Three upright shafts a year, please, one for each wheel of a mobile robot. Each brings the drive down from a chain sprocket to a bevel pinion.

With the wheel's axle as zero: the pinion, bore 8, spans 15.2 to 30 and has an M4 set screw at 25. Ball bearings, 8 x 16 x 5, sit at 30 to 35 and 143.5 to 148.5. The sprocket, also bore 8, spans 148.5 to 159.9, with its M4 set screw at 152.8. The axle below is 13 mm across, and a plate above starts at 168.5.

The shaft turns at 50 rpm either way. If one wheel takes all the drive, the torque peaks at 3.9 N m. Pinion and sprocket have to come off again after years of use.

Everything on this shaft has an 8 mm bore, so it stays one diameter from end to end: C45 bar, faced to 145 mm and ground all over. Bearings and both wheels then go on from the ends, and no shoulder is needed, because the two hubs meet the bearings.

It starts at 15 and ends at 160, just level with the outer faces of pinion and sprocket, well clear of axle and plate.

Two flats, 6 mm long and 1 mm deep, lie under the set screws, centred 10 and 137.8 mm from the lower end. The screws drive on them, and any burr they raise stays below the round surface, so the wheels still pull off. A 7 mm circle fits beside a flat, so 3.9 N m gives at most about 58 MPa in shear. Chamfers of 0.5 mm lead the bearings on.

The model, in OpenSCAD:

```openscad
// Power shaft, upright. Its lower end is at z = 0, which is 15 above the wheel's axle;
// AXLE_Z, DRIVE_CHAIN_Z and POWER_SHAFT_Z are heights above the floor.

$fn = 96;
eps = 0.01;

LEAD = 0.5;
SHAFT_BEARING_BORE = 8;  // 688
BASE_CHAIN_TOOTH = 2.8;
DRIVE_SPROCKET_LENGTH = 10;
DRIVE_CHAIN_Z = 221;
WHEEL_D = 125;
AXLE_Z = WHEEL_D / 2;
PINION_SCREW_AT = 25;
POWER_SHAFT_Z = AXLE_Z + 15;
POWER_SHAFT_L = 145;
POWER_FLAT = 3;
POWER_FLAT_L = 6;

function screw_height(tooth, length) = (tooth / 2 + length) / 2;

POWER_FLATS = [
    AXLE_Z + PINION_SCREW_AT - POWER_SHAFT_Z,
    DRIVE_CHAIN_Z - screw_height(BASE_CHAIN_TOOTH, DRIVE_SPROCKET_LENGTH) - POWER_SHAFT_Z
];

// A rod along z with both ends chamfered.
module rod(r, length, chamfer) {
    rotate_extrude()
        polygon([
            [0, 0],
            [r - chamfer, 0],
            [r, chamfer],
            [r, length - chamfer],
            [r - chamfer, length],
            [0, length]
        ]);
}

// A flat toward +x, its middle at z.
module shaft_flat(radius, z, length) {
    translate([radius, -15, z - length / 2])
        cube([5, 30, length]);
}

difference() {
    rod(SHAFT_BEARING_BORE / 2, POWER_SHAFT_L, LEAD);
    for (z = POWER_FLATS)
        shaft_flat(POWER_FLAT, z, POWER_FLAT_L);
}
```
